We need the wound iron core of a two-phase stepper motor that makes 200 full steps a turn.

The rotor inside is 25.9 mm across and 19.5 mm long, with 50 teeth on each of two stacks. Its teeth are 0.68 mm wide between half-round grooves. Fits, run-out and bending can push it 0.045 mm off centre.

End caps centre in the bore with 25.99 mm spigots that enter 0.9 mm at each end. They need 0.6 mm of clearance to the rotor. Four M3 screws on a 31 mm square pass through and clamp the caps. The core is also the motor's outer wall, within 43 mm square.

Each coil has 27 turns of 0.68 mm enamelled wire, laid by a flat needle 1 mm wide. Allow 0.2 mm for insulation on the slot walls. Holding torque is 0.4 N m. Quantity: 500,000 a year.

Alternating flux calls for thin sheets, and the quantity for a progressive die. So 45 laminations of 0.5 mm M400-50A are stamped and interlocked to 22.5 mm. That is the rotor's 19.5 mm plus 1.5 mm at each end for spigot and clearance.

Eight poles stand 45 degrees apart. That is 6.25 rotor pitches, so neighbours differ by a quarter pitch and two phases give 200 steps. Each pole has six teeth, cut by half-round grooves of 0.95 mm like the rotor's.

The bore is honed to 26 mm. The 0.05 mm gap is just more than the rotor's possible 0.045 mm offset.

Poles are 4 mm wide. The slots are 4.2 mm deep, so five wires lie side by side inside the insulation, and their 1.4 mm mouths pass the needle. With a 42 mm square outside, 2.5 mm of iron remains behind them. Screw holes are 3.4 mm.

CAD program (build123d, mm):

```python
"""Stator."""

from build123d import *

FRAME = 42
STATOR_L = 22.5
HOLE_PITCH = 31
SCREW_HOLE = 3.4
SHEET, SEAM_W, SEAM_DEPTH = 0.5, 0.15, 0.04  # each lamination's broken edge is drawn as a square seam
STATOR_CORNER_D, STATOR_BLEND = 50, 3
BORE = 26
POLES, POLE_TEETH, POLE_W = 8, 6, 4
SHOE_R, YOKE_R, MOUTH, SLOT_R = 14.3, 18.5, 1.4, 0.5  # the slots lie between two octagons
TEETH, GROOVE_D = 50, 0.95  # half-round grooves leave teeth 0.42 of the pitch wide
TOOTH_PITCH = 360 / TEETH


def screw_places():
    return GridLocations(HOLE_PITCH, HOLE_PITCH, 2, 2)


def frame_outline(width, corner_d, blend):
    with BuildSketch() as outline:
        Rectangle(width, width)
        Circle(corner_d / 2, mode=Mode.INTERSECT)
        fillet(outline.vertices(), blend)
    return outline.sketch


def octagon(outer, inner=0):
    """An octagon or octagonal ring, by the distances of its sides from the axis."""
    with BuildSketch() as ring:
        RegularPolygon(outer, POLES, major_radius=False, rotation=180 / POLES)
        if inner:
            RegularPolygon(inner, POLES, major_radius=False, rotation=180 / POLES, mode=Mode.SUBTRACT)
    return ring.sketch


def slots():
    with BuildSketch() as room:
        add(octagon(YOKE_R, SHOE_R))
        with PolarLocations(YOKE_R, POLES):
            Rectangle(YOKE_R, POLE_W, mode=Mode.SUBTRACT)
        fillet(room.vertices(), SLOT_R)
    return room.sketch


def mouths():
    """The gaps between the pole shoes, through which the winding needle passes."""
    with BuildSketch() as gaps:
        with PolarLocations(SHOE_R, POLES, 180 / POLES):
            Rectangle(YOKE_R - BORE / 2, MOUTH)
    return gaps.sketch


stock = 0

with BuildPart() as sheet:
    for back, height in (0, SHEET - SEAM_W), (SEAM_DEPTH, SHEET):
        extrude(frame_outline(FRAME - 2 * back, STATOR_CORNER_D - 2 * back, STATOR_BLEND - back), height)
with BuildPart() as stator:
    with Locations(*[(0, 0, i * SHEET) for i in range(round(STATOR_L / SHEET))]):
        add(sheet.part)
    with BuildSketch():
        Circle(BORE / 2 - stock)
        add([slots(), mouths()])
        grooves = POLE_TEETH - 1
        with PolarLocations(0, POLES):
            with PolarLocations(BORE / 2, grooves, (1 - grooves) / 2 * TOOTH_PITCH, grooves * TOOTH_PITCH):
                Circle(GROOVE_D / 2)
        with screw_places():
            Circle(SCREW_HOLE / 2)
    extrude(amount=STATOR_L, mode=Mode.SUBTRACT)

result = stator.part
```
